- Carries the steering column of a cargo tricycle and joins the load platform to the rear frame.
- Datum: its lower end; heights are upward along the vertical axis.
- Headset: 1 in JIS, cups 30.0 mm in diameter that enter 10 mm. The cups' shoulders bear at 0 and at 647 mm.
- Steerer: 25.4 mm diameter, turning inside.
- Steel neighbours that meet its outside: platform rear members from 5 to 43 mm; lower gussets from 70 to 195; main tube centred at 78; top tube at 358; upper gussets from 238 to 400; guard rail at 399.
- Load: 540 N m of frame sag in a 2 g bump, entering as 1.4 kN at the rail and at the rear members and leaving through the top and main tubes.
- Outdoors. 300 a year.

Everything that meets this piece is steel and comes at it from several sides, so I use plain round S355 tube, 34.925 x 3.5 mm, sawn to 647 mm. Its 27.9 mm bore leaves 1.3 mm all round the steerer.

The sag bends the tube most at the main tube: 1.44 kN x 54 mm = 78 N m, or about 32 MPa on 2.47 cm³. The wall's thickness is there for the rail's joints, which press on it locally. I estimate about 290 MPa there in the 2 g bump, still to be tested.

Each end has a cup seat 29.97 mm in diameter and 12 mm deep, which leaves 2.5 mm of wall. The rear members' welds begin only 5 mm above the lower end and would pull a finished seat out of round, so both seats are reamed after welding. The grip on the cups is only 0.03 mm, so they go in with retaining compound. The seats stay free of powder.

The part in FreeCAD (millimetres):

```python
"""Head tube."""

import FreeCAD as App
import Part
from FreeCAD import Vector

HEAD_D, HEAD_WALL, HEAD_LOW, HEAD_TOP = 34.925, 3.5, 137, 784
CUP_SEAT = 29.97
CUP_DEPTH = 12

length = HEAD_TOP - HEAD_LOW

# each seat ends in the drill's cone
seat = Part.makeCylinder(CUP_SEAT / 2, CUP_DEPTH).fuse(
    Part.makeCone(CUP_SEAT / 2, 0, 0.3 * CUP_SEAT, Vector(0, 0, CUP_DEPTH))
)

tube = Part.makeCylinder(HEAD_D / 2, length).cut(
    Part.makeCylinder(HEAD_D / 2 - HEAD_WALL, length)
)
result = tube.cut(seat).cut(seat.mirror(Vector(0, 0, length / 2), Vector(0, 0, 1)))

Part.show(result)
```
